Two contactors side by side must never both close, and a pair of pivoted cams between them blocks the second; 4,000 cams a year. The datum is one cam's 3 mm steel pivot at the middle of a case 9.6 mm wide inside; the opposing cam, a copy turned half round, pivots 30 mm away. The contactor's carrier lies 12.5 mm or more to the side, 15 mm from the pivot toward the other one, and its underside falls from 8 mm above the pivot to level with it. A 5 mm spring presses down 8 mm beyond the pivot with up to 2.7 N, and the case leaves 25 mm above the pivot. If a blocked contactor is energised, its carrier presses with up to 310 N, at about 60 °C.

The cam must turn freely, yet stand 310 N when blocked. PPS with 40% glass stays stiff at 60 °C, and moulding makes finger, nose and spring seat in one piece.

An 8 mm finger reaches 17 mm out under the carrier. Its 8 mm travel at a 15 mm lever turns the cam 2 x atan(4/15) = 30°. The nose has a 22 mm radius. With pivots 30 mm apart the two circles overlap by 14 mm, so a swung nose bars the other. Rims 3 mm wide cross the middle plane, so the noses meet face to face instead of sliding past.

At the finger's root the nominal stress is 310 x 10 / 50 = 62 MPa. The corner raises that to an estimated 150 against a strength of 195 at 23 °C but only about 160 at 60 °C, a thin margin still to be tested, hence the 2 mm root radius and the rib behind the arm. The hub is 9.2 mm long, to keep the cam upright in its case.

CAD program (OpenSCAD, mm):

```openscad
// Interlock cam. About its pivot. The carrier presses the finger down, and the nose swings across the path of the other cam's nose.

$fn = 180;
eps = 0.01;

FINE_DRAFT = 0.5;
CONTACT_GAP = 6;
OVERTRAVEL = 2;
STROKE = CONTACT_GAP + OVERTRAVEL;
LATCH_T = 7.5;
PIVOT_Y = 15;
PIVOT_D = 3;
FINGER_D = 8;
FINGER_REACH = 17;
WEB_X = 2;
WEB_T = 2.6;
NOSE_R = 22;
// a cam's nose, in degrees from the line of the pivots
NOSE_FROM = 49;
NOSE_TO = 85;
HUB_D = 10;
ARM_W = 8;
ARM_RIB = 1.7;
FINGER_CORE = 2.5;
// the other cam's nose passes the boss behind the finger
FINGER_ROOT_R = 2;
FINGER_BOSS_D = 6;

finger = [-PIVOT_Y, STROKE / 2];
tail = 8;
seat = -2;
heel = [0, 0.5 - HUB_D / 2];
toe = finger - [1, 1] * (FINGER_D / 2 + FINGER_ROOT_R + 0.5);

function polar(radius, angle) = radius * [cos(angle), sin(angle)];

nose_arc = [for (a = [180 - NOSE_TO : 180 - NOSE_FROM]) polar(NOSE_R, a)];

// An extrusion of a convex outline that narrows away from its sketch.
module drafted(amount, draft = FINE_DRAFT) {
    h = abs(amount);
    mirror([0, 0, amount < 0 ? 1 : 0])
        hull() {
            linear_extrude(eps) children();
            translate([0, 0, h - eps])
                linear_extrude(eps) offset(delta = -h * tan(draft)) children();
        }
}

module drafted_disc(d, amount, draft = FINE_DRAFT) {
    h = abs(amount);
    mirror([0, 0, amount < 0 ? 1 : 0])
        cylinder(h = h, d1 = d, d2 = d - 2 * h * tan(draft));
}

module nose() {
    depth = 2 * WEB_X - 0.3;
    difference() {
        drafted(-depth) polygon(concat([[0, 0]], nose_arc));
        mirror([0, 0, 1])
            translate([0, 0, -eps])
                cylinder(h = depth + 2 * eps, r1 = NOSE_R - 3,
                         r2 = NOSE_R - 3 + depth * tan(FINE_DRAFT));
    }
}

// The finger, with a fillet where it stands on the web.
module finger_post() {
    length = FINGER_REACH - WEB_X;
    root_z = WEB_T + FINGER_ROOT_R;
    root_x = FINGER_D / 2 - root_z * tan(FINE_DRAFT) + FINGER_ROOT_R / cos(FINE_DRAFT);
    steps = 24;
    rotate_extrude()
        polygon(concat(
            [[0, WEB_T / 2], [root_x, WEB_T / 2]],
            [for (i = [0 : steps])
                [root_x, root_z] + polar(FINGER_ROOT_R, 270 - i * (90 - FINE_DRAFT) / steps)],
            [[FINGER_D / 2 - length * tan(FINE_DRAFT), length], [0, length]]
        ));
}

module finger_core() {
    depth = 3 * FINGER_CORE;
    translate([0, 0, -eps])
        cylinder(h = depth + eps, d1 = FINGER_CORE,
                 d2 = FINGER_CORE - 2 * depth * tan(FINE_DRAFT));
}

// Drawn on the web's back face: x runs along the line of the pivots, z along the pivot.
module cam() {
    difference() {
        union() {
            linear_extrude(WEB_T)
                polygon(concat([[0, 0]], nose_arc, [toe + [0, ARM_W], toe, heel]));
            nose();
            drafted_disc(HUB_D, WEB_T);
            drafted_disc(HUB_D, -2 * WEB_X - WEB_T);

            // bears the magnet's pull when it is locked out
            translate([0, 0, -ARM_RIB])
                linear_extrude(ARM_RIB)
                    polygon([heel, toe, toe + [0, ARM_W - 1], heel + [0, ARM_W]]);

            translate(finger) {
                finger_post();
                drafted_disc(FINGER_BOSS_D, -ARM_RIB);
            }

            for (side = [-1, 1])
                drafted(side * WEB_T)
                    polygon([[1, seat], [1, seat - 2.5], [tail + 2.5, seat - 2], [tail + 2.5, seat]]);

            // nib in the spring
            translate([tail, seat + 0.5, 0])
                linear_extrude(2 * 1.4, center = true)
                    offset(r = 1) square([2.4 - 2, 3 - 2], center = true);
        }

        translate([finger[0], finger[1], FINGER_REACH - WEB_X])
            mirror([0, 0, 1]) finger_core();
        translate([finger[0], finger[1], -ARM_RIB])
            finger_core();

        translate([0, 0, -WEB_X])
            cylinder(h = 2 * LATCH_T, d = PIVOT_D + 0.2, center = true);
    }
}

translate([WEB_X, 0, 0])
    rotate([90, 0, 90])
        cam();
```
